Rain and engine noise must be kept from passing round the side doors of a generator canopy, which one person shuts by hand on a single slam latch. The door is 799 wide and 880 high, and its rim is flat from 3.5 to 18 inside the side edges and up to 18 inside the top and bottom ones; shut, this rim stands 3.5 from the frame, whose faces are flat up to 16 inside the door's side edges and from 2 to 20 inside the others. Two doors per set make 2,400 seals a year.

A gap of 3.5 all round, closed by hand, calls for something soft that is a little thicker than the gap. The seal is cut from 5 mm EPDM sponge with half-open cells and glued to the door's rim. The door squeezes it by 1.5, or 30%, which takes up small errors in door and frame.

Softness matters because the whole frame is squeezed at once: 2 x (792 + 846) x 13 = 42,600 mm². A firm rubber of that area would keep the latch from catching.

It is die-cut as one closed frame, 792 x 872 outside, so no corner has a joint where water could enter. The band is 13 wide. It starts 3.5 inside the door's sides, where the rim becomes flat, and ends at 16.5, so all but half a millimetre bears on the frame. At top and bottom it lies from 4 to 17, fully on the flat. The corners are rounded, 4 outside and 2 inside.

The model, in FreeCAD:

```python
"""Door seal, in its place on the door.

x runs from the hinge seam, 1.5 outside the door's edge, toward the latch; y runs inward from the door's outer face; z = 0 is the door's mid-height.
DOOR_WIDTH is taken from seam to seam, 3 more than the door itself.
"""

import FreeCAD as App
import Part
from FreeCAD import Vector

SKIN = 1.5
FOAM = 25
BEND_R = {1: 1, 1.5: 2, 2: 2, 3: 3, 4: 5, 5: 6, 6: 8}  # inside radius by thickness
HINGE_SEAM = 499
LATCH_SEAM = 1301
DOOR_DEPTH = SKIN + FOAM
DOOR_RETURN = 18
SEAL_T = 5
SEAL_W = 13
DOOR_WIDTH = LATCH_SEAM - HINGE_SEAM
DOOR_HEIGHT = 880


def centred(size, mid=0):
    return mid - size / 2, mid + size / 2


def grown(span, by):
    return span[0] - by, span[1] + by


def block(xs, ys, zs, r):
    """A box between limits, with its edges along Y rounded."""
    box = Part.makeBox(xs[1] - xs[0], ys[1] - ys[0], zs[1] - zs[0], Vector(xs[0], ys[0], zs[0]))
    return box.makeFillet(r, [e for e in box.Edges if e.BoundBox.YLength > 1])


def bend_zone(t):
    """How far a square bend reaches into the sheet from its outside corner, with half a millimetre to spare."""
    return t + BEND_R[t] + 0.5


xs = grown((0, DOOR_WIDTH), SEAL_W - DOOR_RETURN)
ys = (DOOR_DEPTH, DOOR_DEPTH + SEAL_T)
zs = centred(DOOR_HEIGHT - 2 * bend_zone(SKIN))
seal = block(xs, ys, zs, 4)
seal = seal.cut(block(grown(xs, -SEAL_W), ys, grown(zs, -SEAL_W), 2))

result = seal
Part.show(result)
```
